Where a breaker's steel mechanism frame is riveted to a moulded pole casing, a spacer on the 3 mm rivet keeps the two apart and takes the clamping force. Measured from the pole's mid-plane, the casing offers a flat seat at 10 mm, at the bottom of a recess 9.6 mm across and 1 mm deep, round a 3.43 mm rivet hole, and the frame's inner face has to stand at 14 mm, with a 3.1 mm rivet hole. Each breaker has four such places, which makes 400,000 a year, indoors at up to 40 °C.

The only exact dimension is the length: 14 - 10 = 4 mm between the casing's seat and the frame. A ring sawn from brass tube gives that with two square cuts, and needs no plating indoors.

The tube is 5 mm outside with a 0.9 mm wall. Its 3.2 mm bore slips over the 3 mm rivet, and the outside drops easily into the 9.6 mm recess. Outside the casing's 3.43 mm hole, the ring's face has 0.785 x (5^2 - 3.43^2) = 10.4 mm2 to spread the clamping force on the moulded seat. On the other side it bears on the steel all round the 3.1 mm hole, so the rivet cannot pull the frame inward.

CAD program (FreeCAD, mm):

```python
"""Frame spacer, along z. Its face at z = 0 lies against the frame, 14 mm from the pole's mid-plane."""

import FreeCAD as App
import Part
from FreeCAD import Vector

SHELL_Y = 11
RIVET_SINK = 1
TAIL_D = 3
SLEEVE_D = 5
FRAME_Y = 14

outside = SLEEVE_D
bore = TAIL_D + 0.2
length = FRAME_Y - SHELL_Y + RIVET_SINK

ring = Part.makeCylinder(outside / 2, length).cut(Part.makeCylinder(bore / 2, length))

result = ring
Part.show(result)
```
